- Clamps a cable lug or flat bar, 2 to 5 mm thick with an 8.4 mm hole, to the line terminal of a current transformer.
- Terminal: brass, M8 thread of 1.25 mm pitch, open for 19.5 mm below the contact face. An insulating wall closes the far end and must not be touched, even with no lug fitted.
- Under the head: a conical spring washer, 16 mm across and 1.4 mm thick when flat, then a plain washer 1.5 mm thick.
- Tightened to 25 N m with a socket; taken out and refitted when the line is changed.
- Dry indoor switchboard.
- Quantity: 120,000 a year.

Length comes first. Below the head lie 2.9 mm of washers, so a 20 mm shank enters 17.1 mm with no lug and stays 2.4 mm short of the wall. With a 5 mm bar it still enters 12.1 mm, one and a half diameters. The next common length, 25 mm, would hit the wall when no lug is fitted.

At 25 N m the pull is about 25 / (0.2 x 0.008) = 15.6 kN. That asks for class 8.8, so the bolt is headed from 23MnB4, thread rolled, hardened and zinc plated.

The hexagon is 16 mm across flats, which covers the whole spring washer, and 4.5 mm high. A stock M8 head is narrower, so this one is made to order; the quantity carries the heading tools. The tip has a chamfer of 0.6 mm to find the thread.

The part in CadQuery (millimetres):

```python
"""Primary bolt."""

import cadquery as cq

HEAD_AF = 16
HEAD_H = 4.5
BOLT_D, BOLT_PITCH, BOLT_L = 8, 1.25, 20
EDGE_BREAK = 0.2

bolt = (
    cq.Workplane("XY")
    .transformed(rotate=(0, 0, 30))
    .polygon(6, HEAD_AF, circumscribed=True)
    .extrude(HEAD_H)
    .faces(">Z")
    .edges()
    .chamfer(EDGE_BREAK / 2)
    .faces("<Z")
    .workplane()
    .circle(BOLT_D / 2)
    .extrude(BOLT_L)
    .faces("<Z")
    .edges()
    .chamfer(BOLT_PITCH / 2)
)

result = bolt
```
